A track wheel of a small robot hangs outside a 2.5 mm aluminium side plate, and this part sets its distance: from the plate's outer face to the end of the inner bearing's ring is 13.5 mm. An M4 axle screw through a 4.3 mm hole clamps ring (4 mm bore, 5.6 mm outside), part and plate with about 1,900 N, and at worst the wheel pushes up with 96 N at 25 mm from the plate. Turning screw heads sweep the space beyond 11.5 mm from the plate, outside a radius of 5.75 mm. The yearly need is 20,000, for use in dust and grit.

The wheel's load tips the spacer on the plate with 96 N x 25 mm = 2.4 N m. A plain 9 mm end under 1,900 N would start to lift at about 2.7 N m, a thin margin, and would press on a small patch of thin plate. So the plate end has a foot 15 mm across and 3 mm thick. It lifts only at about 3.8 N m and spreads the bending.

Above the foot the body narrows to 9 mm, then to a nose 5.6 mm across and 1 mm long. The nose touches only the bearing's inner ring and stays inside the sweep of the screw heads.

The nose is the weakest section. With the chamfered 4.1 mm bore it has 7.3 mm², so clamping gives 260 MPa, and 96 N x 11.5 mm of bending adds 127. That calls for 7075-T6. The part is turned and drilled from 16 mm bar, then faced to length.

The part in OpenSCAD (millimetres):

```openscad
// Wheel spacer.

$fn = 96;

SHEET = 2;  // thickness of the wheel's discs, which hold its bearings
PLATE = 2.5;  // thickness of the side plate
PLATE_IN = 125;  // inner face of a side plate
PLATE_OUT = PLATE_IN + PLATE;
TRACK_X = 152.5;  // middle of a track
LEAD_IN = 0.3;
WHEEL_PILLAR = 17;
BEARING_FLANGE = 1;
// the noses touch the inner rings only
SLEEVE_D = 9;
SLEEVE_BORE = 4.1;
NOSE_D = 5.6;
NOSE_L = 1;
FOOT = 3;
WHEEL_FOOT_D = 15;

function spacer_length(pillar) =
    TRACK_X - pillar / 2 - SHEET - BEARING_FLANGE - PLATE_OUT;

module spacer_profile() {
    length = spacer_length(WHEEL_PILLAR);
    cone = NOSE_L + (SLEEVE_D - NOSE_D) / 2;

    polygon([
        [SLEEVE_BORE / 2, LEAD_IN],
        [SLEEVE_BORE / 2 + LEAD_IN, 0],
        [WHEEL_FOOT_D / 2 - LEAD_IN, 0],
        [WHEEL_FOOT_D / 2, LEAD_IN],
        [WHEEL_FOOT_D / 2, FOOT],
        [SLEEVE_D / 2, FOOT + 1],
        [SLEEVE_D / 2, length - cone],
        [NOSE_D / 2, length - NOSE_L],
        [NOSE_D / 2, length],
        [SLEEVE_BORE / 2 + LEAD_IN, length],
        [SLEEVE_BORE / 2, length - LEAD_IN],
    ]);
}

rotate_extrude()
    spacer_profile();
```
